Eight of these posts hold the top deck of a small quadcopter 25 mm above its 3 mm bottom plate. An M3 x 8 button screw enters each end, one through the bottom plate and one through the 2 mm deck. Four of the posts also carry soft mounts, whose round bores of 4.8 mm must grip by stretching over them. The deck presses down with 38 N at full thrust, and crashes load the posts sideways. They are used outdoors, and 4,000 are needed a year.

The soft mounts call for a round post slightly over 4.8 mm, so it is 5 mm across and stretches them by 0.2. A hexagon would grip them only at its corners. I turn it from 6061-T6 bar, with 0.2 mm chamfers that let a mount start over the end.

The screws reach 5 mm in at the bottom and 6 mm at the top. Each end is tapped M3 to 8 mm and drilled to 10.5, so neither screw bottoms. Two drill points then leave 2.5 mm solid in the middle.

The wall round the thread is 1 mm, an area of 12.6 mm². Even if one post took all 38 N, it would see only 3 MPa. Sideways blows in a crash bear hardest on the threaded ends, where the wall is thinnest.

CAD program (CadQuery, mm):

```python
"""Standoff."""

import math
import cadquery as cq

STANDOFF_L = 25
STANDOFF_D = 5
STANDOFF_THREAD = 8
STANDOFF_DRILL = 10.5


def point_depth(d):
    return d / 2 / math.tan(math.radians(59))


standoff = (
    cq.Workplane("XY")
    .circle(STANDOFF_D / 2)
    .extrude(STANDOFF_L)
    .edges("%CIRCLE")
    .chamfer(0.2)
)
for z, way in ((0, 1), (STANDOFF_L, -1)):
    tapped = [(0, 0), (1.5, 0), (1.5, STANDOFF_THREAD), (1.25, STANDOFF_THREAD), (1.25, STANDOFF_DRILL), (0, STANDOFF_DRILL + point_depth(2.5))]
    standoff = standoff.cut(
        cq.Workplane("XZ")
        .polyline([(r, z + way * h) for r, h in tapped])
        .close()
        .revolve(360, (0, 0, 0), (0, 1, 0))
    )

result = standoff
```
